On each end of a servomotor's stator core, this part insulates the coils from the sharp stamped edge and guides the wire round it. The core's end face has twelve teeth, 9 mm wide, from a bore of 63.4 mm out to the slot bottoms at a radius of 48.5 mm, with a closed ring of iron behind. Inside a radius of 34 mm each tooth spreads into a tip up to 14.5 mm wide, which leaves slot mouths of 2.5 mm; the coils lie outside that radius. Slot liners stand 2 mm proud of that face. Each tooth is wound with 80 turns of 0.8 mm wire by a needle, and the whole is then impregnated with resin; the winding is of class F, so 155 °C. The neighbouring shells leave a round space of 101.7 mm. Every motor takes two, which makes 4,000 a year.

Wire pulled tight over a stamped edge would cut its enamel. The part therefore repeats the core's ring and teeth in plastic, but not the teeth's wider tips: a ring with twelve fingers, 9 mm wide throughout. The tips stay bare on both sides of each finger; the coils lie behind them, and the liners stand up between. It is 3 mm thick, so the liners, 2 mm proud, end within its depth and overlap it.

The fingers' outer edges are rounded to 1 mm, which gives the 0.8 mm wire an easy bend. They start at a radius of 32 mm, 0.3 mm back from the core's bore, so they cannot reach into the air gap.

The ring measures 97 to 101 mm and clears the 101.7 mm space by 0.35 mm all round. PPS with 40 % glass keeps its shape at 155 °C and under the winding's pull. The piece is moulded flat and gated at its rim, with its plain back against the core. It needs no undercuts or slides.

CAD program (build123d, mm):

```python
"""End disc."""

from build123d import *

SLOTS = 12
STATOR_BORE = 63.4
TOOTH_W = 9
SLOT_TO = 48.5
END_DISC_D = 101
END_DISC_T = 3
END_DISC_EDGE = 1


def half_section(points):
    """The sketch of a round piece's half section, from (radius, z) points."""
    with BuildSketch(Plane.XZ) as sketch:
        Polygon(*points, align=None)
    return sketch.sketch


def ring_section(bore, outside, start, end):
    return half_section([(bore / 2, start), (outside / 2, start), (outside / 2, end), (bore / 2, end)])


with BuildPart() as tooth:
    with BuildSketch(Plane.YZ.offset(STATOR_BORE / 2 + 0.3)) as section:
        Rectangle(TOOTH_W, END_DISC_T, align=(Align.CENTER, Align.MIN))
        fillet(section.vertices().group_by(Axis.Y)[-1], END_DISC_EDGE)
    extrude(amount=SLOT_TO - STATOR_BORE / 2)
with BuildPart() as disc:
    revolve(ring_section(2 * SLOT_TO, END_DISC_D, 0, END_DISC_T), Axis.Z)
    with PolarLocations(0, SLOTS):
        add(tooth.part)

result = disc.part
```
